Design the backbone of a tethered lighting drone, 200 a year. It joins the two cross arms, carries the body and takes the tether's pull. Measure y along it from its middle, with z up.

- Tees with 20.1 mm bores end at shoulders at y = ±200. Each has M2.5 screws from above and below at ±183.
- Body collars, same bore, have four M2.5 screws each at ±54.5: top, bottom, left and right.
- The tether saddle, same bore, has one M2 screw from above at y = 0.
- The M2.5 screws' tips reach to 8.5 mm from the axis, the M2's to 9.
- The screws only line these five parts up. Retaining compound, run into the bores' 0.1 mm of play, then bonds them to the tube and carries the loads.
- The harness enters from the −x side at y = ±20, through bought grommets for 30 x 12 slots, and runs to both ends in a way of at least 15 mm.

A jammed reel pulls the middle 163 N down and 163 N sideways, with 12.7 N·m of twist, shared equally by the arms at y = ±210. A one-foot landing twists it by 8 N·m. It flies in rain.

The bores call for a 20 mm tube, and the harness wants it hollow. I take stock 20 x 17 tube in 7075-T6, sawn to 400 mm so that it meets both shoulders. The 1.5 mm wall ends where the M2.5 tips end, so no screw reaches the leads.

The pull bends the middle with 81.5 N × 210 mm = 17 N·m. With the saddle's hole in the top wall that makes about 50 MPa, or 150 at the hole's edge.

Both windows are in the side, at mid-height, where the downward pull strains the tube least. The sideways pull makes about 90 MPa at their edges. Twist is harder on them. Counted as a fully open section, the tube would see about 240 MPa of shear from the landing's 8 N·m, which 7075 still bears.

The radial holes are 2.6 mm for the M2.5 tips and 2.1 for the M2. They are drilled in a jig, since they set how the whole frame lines up. Black anodising protects the tube outdoors.

CAD program (build123d, mm):

```python
"""Spine tube."""

from build123d import *

ARM_Y = 210  # each arm from the centre
SPINE_D, SPINE_BORE = 20, 17  # stock tube 20 x 17
SPINE_WINDOW_Y, SPINE_WINDOW = 20, (30, 12)  # ways in for the harness
ARM_HOLE, SPINE_HOLE = 2.1, 2.6  # take the tips of the sleeves' M2 and M2.5 screws, which end inside the tube's wall
TEE_SPINE_STOP = 10
TEE_SPINE_SCREW = 27
SPINE_END = ARM_Y - TEE_SPINE_STOP
COLLAR_SCREW_Y = 10.5  # radial screws, from the body's face
BODY_Y = 44
X, Y, Z = Vector(1, 0, 0), Vector(0, 1, 0), Vector(0, 0, 1)
STANDING = (Align.CENTER, Align.CENTER, Align.MIN)


def facing(at, way):
    """The place at a point whose z points the given way."""
    return Location(Plane(Vector(at), z_dir=Vector(way)))


def boss(at, way, d, length, mode=Mode.ADD):
    """A round boss at one point, or at each of a list of points."""
    with Locations(*[facing(p, way) for p in (at if isinstance(at, list) else [at])]):
        Cylinder(d / 2, length, align=STANDING, mode=mode)


def hole(at, way, d, depth):
    boss(at, way, d, depth, Mode.SUBTRACT)


with BuildPart() as tube:
    boss((0, -SPINE_END, 0), Y, SPINE_D, 2 * SPINE_END)
    hole((0, -SPINE_END, 0), Y, SPINE_BORE, 2 * SPINE_END)
    for side in (-1, 1):
        for y, ways in ((BODY_Y + COLLAR_SCREW_Y, (X, -X, Z, -Z)), (ARM_Y - TEE_SPINE_SCREW, (Z, -Z))):
            for way in ways:
                hole((0, side * y, 0), way, SPINE_HOLE, SPINE_D)
    hole((0, 0, 0), Z, ARM_HOLE, SPINE_D)  # the saddle's screw
    with BuildSketch(Plane.YZ):
        with Locations((-SPINE_WINDOW_Y, 0), (SPINE_WINDOW_Y, 0)):
            SlotOverall(*SPINE_WINDOW)
    extrude(amount=-SPINE_D, mode=Mode.SUBTRACT)

result = tube.part
```
